- Moving carriage between guide blocks and work table on a dispensing robot's slide.
- Datum: u from its middle (positive away from the motor), v from the centre line, w up from the rail seats.
- Four blocks, 45.4 long and 27 wide, tops at w 13, centres at u ±23.5, v ±28, each with M3 threads on a 20 mm square, 3.5 deep.
- A fixed cover runs through it: underside w 24.5, top w 26.5, with legs down to w 16 between v 50.5 and 60. Bed walls rise to w 7.5, out to v 56.
- Belt along the middle, within v ±10.4, up to w 17. Its clamp hangs from the saddle on two M3 at u ±16.5, v 3, seats against it at w 19.5, and reaches up to w 23.5 within u ±9.5. With its screws it lies between v -5.7 and 13.4.
- At the far limit the idler's fork (v ±8, w 19 to 23.5) enters from u 34, from u 31 if the saddle runs on 3 mm to its end stop, and deeper by as much as the 8 mm polyurethane buffer then gives.
- Ends take a 15 mm buffer (M4, v -35, w 16.25) and, at the motor end, a sensor flag (M3, v 20 and 27, w 18).
- The table is 188 wide and carries 10 kg. It takes four M5 at u ±25, v ±66, and two 4 mm dowels at u 0, v ±66 that stand out 4 mm. 600 a year.

The table sits above a cover that never moves, so the saddle has to reach round it. A plate on the four blocks runs outward under the cover's legs and rises in a cheek on each side. The cheeks end at w 29, 2.5 mm above the cover. Elsewhere the gap to the cover is 1 to 1.5 mm.

It is milled from 6061-T6 flat bar, 142 wide and 96 long, then anodised. The arm under the cover's leg is 6.5 thick. With 10 kg at the edge of a 188 mm table, one cheek takes about 119 N: 119 x 17 / 676 mm³ is 3 MPa.

Sixteen M3 screws hold the blocks. Their heads are sunk to leave 5 mm of metal, so an M3 x 8 enters 3 mm of the 3.5 available.

A tunnel clears the belt, a window takes its clamp, and a notch from u 23 lets the idler's fork in. The notch's R6 corners would meet the fork's at u 23.8, after 7.2 mm of squash, which a solid 8 mm buffer never reaches. Each cheek has two M5 threads and a pressed 4 mm dowel for the table.

The model, in CadQuery:

```python
"""Y saddle. x and y are the brief's u and v; z counts from 7 mm below the rail seats, so z = w + 7."""

import cadquery as cq

SIDES = (-1, 1)
PITCH = {3: 0.5, 4: 0.7, 5: 0.8, 6: 1, 8: 1.25}  # ISO metric coarse
CLEAR = {3: 3.4, 4: 4.5, 5: 5.5, 6: 6.6, 8: 9}
COUNTERBORE = {3: 6.2, 4: 7.6, 5: 9.5, 6: 11, 8: 14}
PEG_PRESS, PEG_PILOT, PEG_IN = 3.97, 3.8, 6  # holes for the 4 mm dowels
SEAT = 7
CHANNEL = 13
RAIL_H = 8
BLOCK_H = 13
BLOCK_HOLES = 20
BLOCK_U = 23.5
SADDLE_L, SADDLE_LOW, SADDLE_ROOF, SADDLE_HIGH, CHEEK_TOP = 96, SEAT + BLOCK_H, 26.5, 30.5, 36
COVER_W = 31.5
CLAMP_BACK = -2.7
CLAMP_HANGERS = [(s * 16.5, 3) for s in SIDES]
BUFFER_STUD = 6
SIDE_V = 35
BUFFER = (-SIDE_V, (SEAT + RAIL_H + COVER_W) / 2)
FLAG_SCREWS = ((20, 25), (27, 25))
Y_CHEEK_V = 66
TABLE_SCREWS = [(a * 25, s * Y_CHEEK_V) for a in SIDES for s in SIDES]
Y_PEGS = [(0, s * Y_CHEEK_V) for s in SIDES]
GAUGE = 28  # centre to rail
BLOCK_SCREWS = [
    (a * BLOCK_U + i * BLOCK_HOLES / 2, s * GAUGE + j * BLOCK_HOLES / 2)
    for a in SIDES for s in SIDES for i in SIDES for j in SIDES
]
FORK_HALF = 8


def pocket(x0, x1, y0, y1, radius):
    """A round-cornered cutter through the saddle's bridge."""
    return (
        cq.Workplane("XY", origin=((x0 + x1) / 2, (y0 + y1) / 2, SADDLE_LOW))
        .rect(x1 - x0, y1 - y0)
        .extrude(SADDLE_HIGH - SADDLE_LOW)
        .edges("|Z")
        .fillet(radius)
    )


def tapped(part, plane, points, m, depth, way=-1):
    """Blind threads, with the core hole two pitches deeper."""
    pitch = PITCH[m]
    for d, length in ((m, depth), (round(m - pitch, 1), depth + 2 * pitch)):
        part = part.copyWorkplane(plane).pushPoints(points).circle(d / 2).cutBlind(way * length)
    return part


# Lies on four blocks and bridges the belt; its cheeks reach round the cover.
half = [
    (CHANNEL + 1, SADDLE_ROOF),
    (CHANNEL + 1, SADDLE_LOW),
    (43, SADDLE_LOW),
    (43, 15.5),
    (Y_CHEEK_V + 5, 15.5),
    (Y_CHEEK_V + 5, CHEEK_TOP),
    (Y_CHEEK_V - 5, CHEEK_TOP),
    (Y_CHEEK_V - 5, 22),
    (49, 22),
    (49, SADDLE_HIGH),
]
saddle = (
    cq.Workplane("YZ", origin=(-SADDLE_L / 2, 0, 0))
    .polyline(half + [(-y, z) for y, z in reversed(half)])
    .close()
    .extrude(SADDLE_L)
    .cut(pocket(-11.5, 11.5, CLAMP_BACK - 4, CHANNEL + 1, 2))
)

top = cq.Workplane("XY", origin=(0, 0, CHEEK_TOP))
bridge = cq.Workplane("XY", origin=(0, 0, SADDLE_HIGH))

saddle = (
    saddle.copyWorkplane(top)
    .pushPoints(BLOCK_SCREWS)
    .cboreHole(CLEAR[3], COUNTERBORE[3], CHEEK_TOP - SADDLE_LOW - 5, CHEEK_TOP - SADDLE_LOW)
)
# For ISO 10642 heads.
saddle = (
    saddle.copyWorkplane(bridge)
    .pushPoints(CLAMP_HANGERS)
    .cskHole(CLEAR[3], 3 + 2 * 0.62 * 3, 90, SADDLE_HIGH - SADDLE_ROOF)
)
saddle = tapped(saddle, top, TABLE_SCREWS, 5, 11)

flag_end = cq.Workplane("YZ", origin=(-SADDLE_L / 2, 0, 0))
saddle = tapped(saddle, flag_end, FLAG_SCREWS, 3, 6, way=1)
for s in SIDES:
    end = cq.Workplane("YZ", origin=(s * SADDLE_L / 2, 0, 0))
    saddle = tapped(saddle, end, [BUFFER], 4, BUFFER_STUD + 1.5, way=-s)

saddle = saddle.cut(pocket(23, SADDLE_L, -FORK_HALF - 3, FORK_HALF + 3, 6))  # clears the idler's fork

# Blind holes for the 4 mm dowels.
saddle = (
    saddle.copyWorkplane(top)
    .pushPoints(Y_PEGS)
    .cskHole(PEG_PRESS, PEG_PRESS + 2 * 0.3, 90, PEG_IN + 0.3)
    .copyWorkplane(top)
    .pushPoints(Y_PEGS)
    .hole(PEG_PILOT, PEG_IN + 1.3)
)

result = saddle
```
